A plywood tray, 50 mm wide, hangs under a drone on four spring wires and carries its battery and camera. Toward each end, one of these pieces joins two wires to the tray's underside.

Take the tray's centre line at the wires' mouths as the datum. The wires are 1.6 mm thick. Their ends run level along the tray, 24.1 mm either side of the datum and 3 mm below the tray, and go in 11.5 mm. The tray runs on past the mouths; 4.2 mm before them the wires turn outward, and rise past the tray's edges. At full thrust each pulls up with as much as 6 N.

The ground is 21.5 mm below the tray, and we want at least 10 mm left free. The joint is permanent. The workshop's laser cuts sheet to 6 mm. 80 a year.

The wires sit almost at the tray's edges, so a single bar across the tray holds both and keeps their spacing true. It is 6 mm plywood, laser-cut and painted, and glued under the tray. The wires' 12 N presses its front edge up against the tray. They pull 4.2 mm outside that edge, though, so they also tip the bar, and only the glue keeps its rear edge up. Over the 18 x 50 mm glued, the pull there is 12 x 13.2 / 2700 - 12 / 900 = 0.045 N/mm². Bare plywood, glued, bears about 1, so the two faces that meet are left unpainted.

Each socket is drilled into the front face in a jig, 1.7 mm across and 12 deep, and the wire is glued in. That leaves 6 mm of wood behind the socket. The 6 mm thickness puts the wire's line midway, with 2.15 mm of wood above and below.

The bar is 58.2 mm wide, a little wider than the tray, to give 5 mm from each wire's middle to the bar's end. Its underside is 15.5 mm above the ground. The corners have a 2 mm radius.

CAD program (build123d, mm):

```python
"""Tray holder. x = 0 is the face with the wires' mouths, y = 0 the tray's centre line, z = 0 the bar's underside, 6 mm below the tray."""

from math import cos, radians, sin, sqrt
from build123d import *

PLATE_T = 1.6  # the drone's hub plate, above the tray
BOOM, BOOM_TOP = 12.8, 99
BOOM_LOW = BOOM_TOP - BOOM
BELLY = BOOM_LOW - PLATE_T
TRAY_Z = 21.5
HOLDER_T, HOLDER_R, HOLDER_EDGE, TRAY_HOLDER_L = 6, 2, 5, 18
TEE_HOLE = 4.15
WIRE_BEND = 3.2
WIRE_BOW = 32.5
WIRE_ARC = 150
WIRE_Y = 11
WIRE_HOLE = 1.7
WIRE_DEEP = 12
WIRE_SPAN = 2 * (WIRE_BOW * sin(radians(WIRE_ARC / 2)) + WIRE_BEND * cos(radians(WIRE_ARC / 2)))
WIRE_HIGH, WIRE_LOW = BELLY - HOLDER_T / 2, TRAY_Z - HOLDER_T / 2
WIRE_LOW_Y = WIRE_Y + sqrt(WIRE_SPAN**2 - (WIRE_HIGH - WIRE_LOW) ** 2)


def across(x):
    """The plane across the tray at x: its own x is y, its own y is z."""
    return Plane.YZ.offset(x)


front = 0
rear = TRAY_HOLDER_L
half_width = WIRE_LOW_Y + HOLDER_EDGE
screws = []
mouth = 0
wire_y = WIRE_LOW_Y

with BuildPart() as block:
    with BuildSketch():
        with Locations(((front + rear) / 2, 0)):
            RectangleRounded(rear - front, 2 * half_width, HOLDER_R)
        for screw in screws:
            with Locations(screw):
                Circle(TEE_HOLE / 2, mode=Mode.SUBTRACT)
    extrude(amount=HOLDER_T)
    with BuildSketch(across(mouth)):
        with Locations((-wire_y, HOLDER_T / 2), (wire_y, HOLDER_T / 2)):
            Circle(WIRE_HOLE / 2)
    extrude(amount=WIRE_DEEP, both=True, mode=Mode.SUBTRACT)

result = block.part
```
